The pilot's camera on our multirotor hangs in the nose between two side supports. This is the right-hand one; 200 a year. Coordinates: x aft, y right, z up from mid-way between the frame plates.

- Frame plates: inner faces at z = ±14, 3 mm thick, front edges straight across at x = −124. Each has an M3 clearance hole at x = −120, y = 14.
- Camera axis: x = −139.5, z = −0.5. A silicone barrel on it, 10.4 mm across and 2 mm long, starts at y = 11.5 and must be gripped so that friction holds the tilt. Its 14 mm flange lies inboard of that.
- Two steel tabs turn with the camera, 5.65 mm from the axis, fore and aft when it is level. Each is 2.6 mm wide and 0.5 thick, and reaches inward to y = 11.8. They must stop the camera at level and at 45 degrees up.

A thumb on the lens puts up to 21 N on one tab. The nose gets knocked.

The support needs threads in its top and bottom edges and a thin, accurate wall around the damper. I mill it from 7075 plate: 5 mm thick at the rim and screws, pocketed from outside to a 2 mm web that matches the barrel's length.

The damper's hole is 10 mm, so the silicone is squeezed by 0.4 and grips. Two curved notches, 2.7 mm wide, open into the hole. Each lets its tab swing 45 degrees and stops it at both ends. At 21 N the tab's edge bears on 0.5 x 1.7 mm, or 25 MPa.

Both frame screws lie on one upright line, about which the cheek could swivel. So its upper edge steps up in front of the top plate and lies against that plate's straight edge, with 0.05 mm of play. A window between the screws saves weight and leaves 7 mm for each thread.

The part in build123d (millimetres):

```python
"""Right cheek, the left one's mirror image. x and y are the craft's x and height; the inner face, at the craft's y = 11.5, is z = 0, and the outer face is z = -5."""

from functools import cache
from build123d import *

PLATE = 3
BAY = 14                                     # half the room between the guard plates
DECK = BAY + PLATE                           # their outer faces
NOSE_X = -124
MILL_R = 1.3
CAMERA_AT = (-139.5, -0.5)
CAMERA_RANGE = 45
CHEEK_T = 5
CHEEK_WEB = 2
CHEEK_SCREW_X = -120
CHEEK = [(-151.5, -1.5), (-135, -BAY), (-113, -BAY), (-113, BAY), (NOSE_X - 0.05, BAY), (NOSE_X - 0.05, DECK), (-142.5, DECK)]  # its step is clocked by the top plate's edge
CHEEK_POCKET = [(-149.8, -1.2), (-134.5, -12.8), (-124, -12.8), (-124, 12.5), (-143, 12.5)]
CHEEK_WINDOW = [(-127.5, -7), (-116, -7), (-116, 7), (-127.5, 7)]
DAMPER_D = 10
STOP_R = 5.65
STOP_W = 2.6
SIDES = (-1, 1)


def outline(points, radius=0):
    """A polygon, its corners rounded."""
    area = sum(a[0] * b[1] - a[1] * b[0] for a, b in zip(points, points[1:] + points[:1]))
    with BuildSketch() as sketch:
        Polygon(*(points if area > 0 else points[::-1]), align=None)
        if radius:
            fillet(sketch.vertices(), radius)
    return sketch.sketch


def stop_point(s, tilt):
    """Where the stop's front or rear tab lies in the cheek at a camera tilt."""
    return Vector(CAMERA_AT) + Vector(s * STOP_R, 0).rotate(Axis.Z, -tilt)


@cache
def make_left_cheek():
    """Lies on its inner face; x and y are the craft's x and height."""
    with BuildPart() as part:
        with BuildSketch():
            add(outline(CHEEK))
            with Locations((NOSE_X + 0.6, BAY + 0.8)):       # clears the plate's edge
                Circle(MILL_R, mode=Mode.SUBTRACT)
            add(outline(CHEEK_WINDOW, MILL_R), mode=Mode.SUBTRACT)
            with Locations(CAMERA_AT):
                Circle(DAMPER_D / 2, mode=Mode.SUBTRACT)
            for s in SIDES:
                SlotArc(Edge.make_three_point_arc(*[stop_point(s, t) for t in (0, CAMERA_RANGE / 2, CAMERA_RANGE)]), STOP_W + 0.1, mode=Mode.SUBTRACT)
        extrude(amount=CHEEK_T)
        with BuildSketch(Plane.XY.offset(CHEEK_T)):
            add(outline(CHEEK_POCKET, MILL_R + 0.2))
        extrude(amount=CHEEK_WEB - CHEEK_T, mode=Mode.SUBTRACT)
        with Locations(*[Pos(CHEEK_SCREW_X, s * BAY, CHEEK_T / 2) * Rot(-s * 90, 0, 0) for s in SIDES]):
            Hole(1.5, BAY)
    return part.part


result = mirror(make_left_cheek(), Plane.XY)
```
